Job: hold the upper pin of the actuator that reclines a treatment chair's backrest. It hangs from the backrest's cross beam. Positions are for the backrest upright.

- Beam: box section, 30 mm deep from front to rear, flat underside, corner radius 5.
- Pin: 10 mm, lying across the chair, 28 mm below the beam's underside and 19 mm behind the beam's middle.
- Actuator eye: 28 mm across, hanging below the pin, with a slot 8.4 mm wide that reaches 17 mm below the pin.
- Force: up to 8,000 N upward, within 4° of the beam's upright centre plane.
- The cushion's board lies 15 mm ahead of the beam's middle.
- One per chair, 200 a year, permanently fixed.

The pin sits behind the middle of the beam, so the push bends the tab as well as squeezing it. I cut it from 8 mm S355 to fill the eye's slot. A straight top would meet only the flat of the beam's underside, from 10 mm behind the beam's middle to 10 mm ahead of it, 20 mm in all. At 8,000 N that root would see 50 MPa of direct stress and 8,000 × 19 / 533 = 285 of bending, about 335 together. S355 yields at 355, so the reserve would be only 6%, which is too little. Behind the beam the top therefore rises 6 mm above the beam's underside, with a hollow of radius 5 that fits the beam's rear corner and is welded to it. The root then runs from the beam's rear edge to 10 mm ahead of its middle, 25 mm in all, and sees 40 MPa of direct stress and 8,000 × 16.5 / 833 = 158 of bending, about 200 together. Even then, mild steel would leave hardly any reserve.

At the top the tab runs on 6 mm behind the beam, to just past the pin's centre, and its rear edge slopes back from there to the radius round the pin. The front edge slopes from an 8 mm deep corner to the 13 mm radius round the pin, which clears the slot's floor by 4 mm. The front stops 5 mm short of the board. The tab is laser-cut, welded to the beam, and its hole reamed after that.

CAD program (FreeCAD, mm):

```python
"""Back foot tab, drawn flat: x runs forward and y up from the backrest's hinge. The beam's middle lies at x = -35, its underside at y = 320."""

import math
import FreeCAD as App
import Part
from FreeCAD import Vector

FRAME_TUBE = (30, 30, 2)
TAB = 8
EYE_HOLE = 10
TAB_R = 13
BACK_FACE = -20
BACK_FOOT = (-54, 292)
FRAME_Y = BACK_FACE - FRAME_TUBE[1] / 2
UPRIGHT_Z = (25, 320)
BEAM_R = 5  # the beam's corners
Z = Vector(0, 0, 1)


def belt(*wheels):
    """The outline of a belt laid anticlockwise round (x, y, radius): 0 is a corner, a negative radius a hollow."""
    wheels = [(Vector(w[0], w[1], 0), w[2] if len(w) > 2 else 0) for w in wheels]
    normals = []
    for (a, ra), (b, rb) in zip(wheels, wheels[1:] + wheels[:1]):
        normals.append(math.atan2(b.y - a.y, b.x - a.x) - math.acos((ra - rb) / (b - a).Length))

    def on(wheel, angle):
        centre, r = wheel
        return centre + Vector(r * math.cos(angle), r * math.sin(angle), 0)

    edges = []
    for k, wheel in enumerate(wheels):
        r = wheel[1]
        if r:
            start = normals[k - 1]
            sweep_angle = (normals[k] - start) % math.tau - math.tau * (r < 0)
            edges.append(Part.Arc(on(wheel, start), on(wheel, start + sweep_angle / 2), on(wheel, normals[k])).toShape())
        following = wheels[(k + 1) % len(wheels)]
        edges.append(Part.LineSegment(on(wheel, normals[k]), on(following, normals[k])).toShape())
    return Part.Face(Part.Wire(edges))


def plate(outline, thickness, holes=()):
    """A flat piece from its outline and (x, y, diameter) of its holes."""
    flat = outline.extrude(Z * thickness)
    for x, y, d in holes:
        flat = flat.cut(Part.makeCylinder(d / 2, thickness + 2, Vector(x, y, -1)))
    return flat


y, z = BACK_FOOT
hollow = (FRAME_Y - 10, UPRIGHT_Z[1] + BEAM_R, -BEAM_R)  # fits the beam's rear corner
top = UPRIGHT_Z[1] + BEAM_R + 1  # just past the corner, on the beam's rear face

result = plate(belt((y, z, TAB_R), (FRAME_Y + 10, UPRIGHT_Z[1] - 8), (FRAME_Y + 10, UPRIGHT_Z[1]), hollow, (FRAME_Y - 15, top), (y - 2, top)), TAB, [(y, z, EYE_HOLE)])
Part.show(result)
```
